- Job: closes a micro servo from below, shields its circuit board and holds its lead against a tug.
- Datum: output axis, z = 0 at the lower seam, z up.
- Metal body above: x −6 to 16.8, 12.2 mm wide. Its opening is 20.8 x 10.2 mm, with lugs of radius 1.7 mm round the screws.
- Screws: four of 1.2 mm, heads Ø2.3 x 1.0 mm, at x −4.65 and 15.45, y ±4.75. They come from below, and nothing may stand proud of the base.
- Board: underside at z 0.7, with power parts and solder tails hanging from it.
- Lead: flat ribbon of three 1.2 mm wires, 3.6 mm wide. It leaves at the x −6 end, clear of the metal, and rises to board holes at x −3.5, 1.3 mm apart.
- Depth available: 3.5 mm below the seam.
- Dry, dusty, 0 to 55 °C. 200,000 a year.

The lead decides most of this cover. Its insulation must not rub on a metal edge, so the passage lies below the seam: a notch 1.4 mm deep leaves 0.2 mm over the wires. For 1.1 mm of its length the notch is only 3.15 mm wide at the floor and squeezes the 3.6 mm ribbon; behind that it opens to 4 mm so the wires can spread and rise.

The cover is moulded in ABS, 3.5 mm high, with a 1 mm floor and walls of about 2 mm. That leaves 3.2 mm between floor and board for the power parts. A lip 0.5 mm high enters the metal body with 0.1 mm of play a side, which centres the cover and makes coarse dust turn a corner.

Corner notches 1.05 mm deep take the 1.0 mm screw heads, so the base stays flat, and 2.45 mm of plastic remains under each head.

The part in CadQuery (millimetres):

```python
"""Bottom cover. Origin: on the output axis, at the base."""

import math
import cadquery as cq

CASE_L, CASE_W, CORNER_R = 22.8, 12.2, 0.4
CABLE_END = -6.0
CASE_MID = CABLE_END + CASE_L / 2
LOW_SEAM = 3.5
DRAFT = 0.5
EDGE_R, INSIDE_R = 0.15, 0.25
LIP_PLAY = 0.1
LEAD_IN = 0.2
CASE_WALL, LUG_R, LUG_BLEND = 1.0, 1.7, 1.6
FLOOR_T, LIP_T, LIP_H = 1.0, 0.9, 0.5
SCREW_INSET, NOTCH_R, NOTCH_H = 1.35, 1.3, 1.05
SCREW_HOLE_D = 1.3
SCREWS = [(CASE_MID + sx * (CASE_L / 2 - SCREW_INSET), sy * (CASE_W / 2 - SCREW_INSET)) for sx in (-1, 1) for sy in (-1, 1)]
WIRE_D = 1.2
LEAD_NOTCH_H, LEAD_GRIP_W, LEAD_GRIP_L, NOTCH_FLARE = 1.4, 3.15, 1.1, 3  # the notch's plastic sides grip the ribbon, which passes clear under the alloy
LEAD_ROOM_W = 4.0
LEAD_NOTCH_L = 2.5


def room(inset=0.0):
    """The inside of the middle case between its four screw lugs, or that outline moved inward."""
    return (
        cq.Sketch()
        .push([(CASE_MID, 0)])
        .rect(CASE_L - 2 * (CASE_WALL + inset), CASE_W - 2 * (CASE_WALL + inset))
        .reset()
        .push(SCREWS)
        .circle(LUG_R + inset, mode="s")
        .reset()
        .clean()
        .vertices()
        .fillet(LUG_BLEND - inset)
    )


def lead_notch(width, x, length):
    """The ribbon's way through the cable end of the bottom cover."""
    bottom = LOW_SEAM - LEAD_NOTCH_H
    top = bottom + 2 * WIRE_D
    flare = 2 * WIRE_D * math.tan(math.radians(NOTCH_FLARE))
    return (
        cq.Workplane("YZ", origin=(x, 0, 0))
        .polyline([
            (-width / 2, bottom),
            (width / 2, bottom),
            (width / 2 + flare, top),
            (-width / 2 - flare, top),
        ])
        .close()
        .extrude(length)
        .edges("|X")
        .fillet(WIRE_D / 4)
    )


cover = (
    cq.Workplane("XY", origin=(CASE_MID, 0, LOW_SEAM))
    .placeSketch(cq.Sketch().rect(CASE_L, CASE_W).vertices().fillet(CORNER_R))
    .extrude(-LOW_SEAM, taper=DRAFT)
    .faces("<Z")
    .edges()
    .fillet(2 * EDGE_R)
)

# Lip that enters the middle case, and the room under the board
lip = (
    cq.Workplane("XY", origin=(0, 0, LOW_SEAM))
    .placeSketch(room(LIP_PLAY))
    .extrude(LIP_H)
    .faces(">Z")
    .edges()
    .chamfer(LEAD_IN)
)
board_room = (
    cq.Workplane("XY", origin=(0, 0, LOW_SEAM + LIP_H))
    .placeSketch(room(LIP_PLAY + LIP_T))
    .extrude(FLOOR_T - LOW_SEAM - LIP_H, taper=DRAFT)
    .faces("<Z")
    .edges()
    .fillet(2 * INSIDE_R)
)
cover = cover.union(lip).cut(board_room)

# Corner notches for the screw heads
notches = (
    cq.Workplane("XY")
    .pushPoints([(x + math.copysign(NOTCH_R, x), y + math.copysign(NOTCH_R, y)) for x, y in SCREWS])
    .rect(4 * NOTCH_R, 4 * NOTCH_R)
    .extrude(NOTCH_H)
    .edges("|Z")
    .fillet(NOTCH_R)
)
screw_holes = cq.Workplane("XY").pushPoints(SCREWS).circle(SCREW_HOLE_D / 2).extrude(LOW_SEAM + LIP_H)
cover = cover.cut(notches).cut(screw_holes)

# Notch that grips the lead under the seam
cover = cover.cut(lead_notch(LEAD_GRIP_W, CABLE_END, LEAD_NOTCH_L))
cover = cover.cut(lead_notch(LEAD_ROOM_W, CABLE_END + LEAD_GRIP_L, LEAD_NOTCH_L - LEAD_GRIP_L))

result = cover
```
